A rubber lip seal, 160 mm in bore and 7 mm wide, closes the gap between a robot's fixed base and its turning turret. The turret is soft cast aluminium and ends in a spigot 155 mm across and 9 mm long under a flat shoulder, and the lip touches about 6 mm below that shoulder. It needs a lasting surface to run on, at up to 233 deg/s and back and forth all day, with dust and splashed water outside. The turret is lowered into the seal from above, so the lip must slide on without damage. One per robot makes 300 a year.

Grit caught under the lip would soon cut a groove in aluminium. A separate ring of 420 stainless steel, hardened to 50 HRC, resists both grit and water, and can be replaced.

It is turned from tube, hardened, and then ground, because hardening distorts a thin ring. The track is 159.98 mm across, plunge ground to Ra 0.4 so that no spiral marks pump water past the lip. The bore is 154.92 mm, which leaves a wall of 2.5 mm and a press fit of 0.08 mm. The stress from that is at most 0.08/155 × 200,000 = 103 MPa. The ring is 9 mm long and fills the spigot up to the shoulder. At its lower end a lead-in, 0.7 mm deep and 2 mm long, opens the lip gently, and ends about 1 mm before the place where the lip runs.

CAD program (OpenSCAD, mm):

```openscad
// J1 wear ring.

$fn = 360;
eps = 0.01;

LEAD = 0.5;  // lead-in chamfer of seats and spigots
FIT = 0.02;  // off a shaft that slides into its seat
J1_SEAL = [160, 175, 7];  // a slim section
SKIRT_LOW = 211;
SPIGOT_LOW = 202;
SPIGOT_D = 155;
// the J1 seal runs on a hardened ring on this spigot: its interference, and its lead-in for the lip
WEAR_PRESS = 0.08;
WEAR_LEAD = [0.7, 2];

// z = 0 lies under the turret's skirt
module wear_ring_section() {
    bore = (SPIGOT_D - WEAR_PRESS) / 2;
    track = (J1_SEAL[0] - FIT) / 2;
    low = SPIGOT_LOW - SKIRT_LOW;
    deep = WEAR_LEAD[0];
    long = WEAR_LEAD[1];

    polygon([
        [bore, low + 0.3],
        [bore + 0.3, low],
        [track - deep, low],
        [track, low + long],
        [track, -0.3],
        [track - 0.3, 0],
        [bore + LEAD, 0],
        [bore, -LEAD],
    ]);
}

rotate_extrude()
    wear_ring_section();
```
